A cloth grass bag hangs behind a mower and needs a skeleton that holds its mouth against the machine and its top up. The datum is the hinge line of the mower's rear door; figures are (rearward, upward) in mm.

- From the hinge, the machine's face falls rearward at 41° to 156 mm back, then drops straight down. The open door's rim rises from the hinge at 55°. The mouth must follow both closely.
- A hanging bar crosses at (20, 2) and carries everything.
- A cross bar joins the sides at (109, 148). Two stays prop the top from (160, −137) to (416, 298).
- The handle's tubes leave 326 mm between them up to 183 back, opening to 394 mm at 304 back.
- The grip is 857 back; leave 200 mm for the walker.
- The bag holds at least 50 litres; full, it weighs 100 N.
- Outdoors; 100,000 a year.

One closed loop of 7 mm wire makes both the mouth and the rim of the bag's top. It starts in the middle of the lower bar, climbs the machine's sloping face, turns at the hinge to follow the door, then runs rearward, rising at 26°, and round the back. The two ends meet in the lower bar and are butt welded, so there is only one joint in the loop.

The bend at the hinge has a 20 mm radius, and the hanging bar nests in its crook. The sides stand 283 to 302 mm apart at the mouth, to pass between the tubes, and spread to 355 mm at the rear, 590 mm behind the hinge. The rear corners have 45 mm radii, kind to the cloth.

If half the load hangs at the back, each side carries 25 N, 174 mm behind its stay: 129 MPa in S355 wire. The frame is zinc plated after welding.

CAD program (CadQuery, mm):

```python
"""Bag frame. Its two ends are butt welded in the lower bar; they are drawn apart.
y points rearward and z up; the door's hinge line lies at y = 244, z = 189."""

import math
import cadquery as cq

RIM_Z = 33
BASE_REAR = 400
DOOR_Y = 244
DOOR_Z = 189
DOOR_OPEN = 55
DOOR_SHUT = -41
DOOR_RIB = 184
WIRE_D = 7
CLOTH, BAG_HALF, BAG_TAPER, BAG_REAR, BAG_CORNER = 0.5, 155, 3.5, 838, 45
BAG_TOP_SLOPE = 26
FRAME_BEND = 10.5
APEX_BEND = 20
MOUTH_GAP = 1


def polar(radius, angle, start=(0, 0)):
    return start[0] + radius * math.cos(math.radians(angle)), start[1] + radius * math.sin(math.radians(angle))


def tan(angle):
    return math.tan(math.radians(angle))


WIRE_R = WIRE_D / 2
BAG_HEAD = polar(-WIRE_R - CLOTH, DOOR_OPEN + 90, polar(DOOR_RIB, DOOR_OPEN, (DOOR_Y, DOOR_Z)))  # the door rests on this bar
BAG_FOOT = (BASE_REAR + WIRE_R + CLOTH - 0.05, RIM_Z + 5)  # this one leans on the base's back
BAG_KNEE = (BAG_FOOT[0], BAG_FOOT[1] + 19.5)
CROOK, CROOK_SINE = (DOOR_OPEN + DOOR_SHUT) / 2, math.sin(math.radians(DOOR_OPEN - DOOR_SHUT) / 2)
BAG_APEX = polar((WIRE_R + MOUTH_GAP) / CROOK_SINE, CROOK, (DOOR_Y, DOOR_Z))


def bag_half(y):
    return BAG_HALF + (y - BAG_FOOT[0]) * tan(BAG_TAPER)


def wire_x(y):
    return bag_half(y) - CLOTH - WIRE_R


def top_z(y):
    return BAG_HEAD[1] + (y - BAG_HEAD[0]) * tan(BAG_TOP_SLOPE)


def fillet_polyline(points, radii):
    """An open wire through 3D points, with an arc at each inner point"""
    points = [cq.Vector(*p) for p in points]
    edges = []
    start = points[0]
    for before, corner, after, radius in zip(points, points[1:], points[2:], radii):
        u = (before - corner).normalized()
        v = (after - corner).normalized()
        half = u.getAngle(v) / 2
        setback = radius / math.tan(half)
        arc_start = corner + u * setback
        arc_mid = corner + (u + v).normalized() * (radius / math.sin(half) - radius)
        arc_end = corner + v * setback
        edges.append(cq.Edge.makeLine(start, arc_start))
        edges.append(cq.Edge.makeThreePointArc(arc_start, arc_mid, arc_end))
        start = arc_end
    edges.append(cq.Edge.makeLine(start, points[-1]))
    return cq.Wire.assembleEdges(edges)


FRAME_REAR = BAG_REAR - CLOTH - WIRE_R
FRAME_SIDE = [(wire_x(y), y, z) for y, z in (BAG_FOOT, BAG_KNEE, BAG_APEX, BAG_HEAD, (FRAME_REAR, top_z(FRAME_REAR)))]
FRAME_POINTS = [(0.2, *BAG_FOOT), *FRAME_SIDE, *[(-x, y, z) for x, y, z in FRAME_SIDE[::-1]], (-0.2, *BAG_FOOT)]
FRAME_RADII = [FRAME_BEND, FRAME_BEND, APEX_BEND, FRAME_BEND, BAG_CORNER]
FRAME_RADII += FRAME_RADII[::-1]

path = fillet_polyline(FRAME_POINTS, FRAME_RADII)
result = cq.Workplane("YZ", origin=FRAME_POINTS[0]).circle(WIRE_R).sweep(path)
```
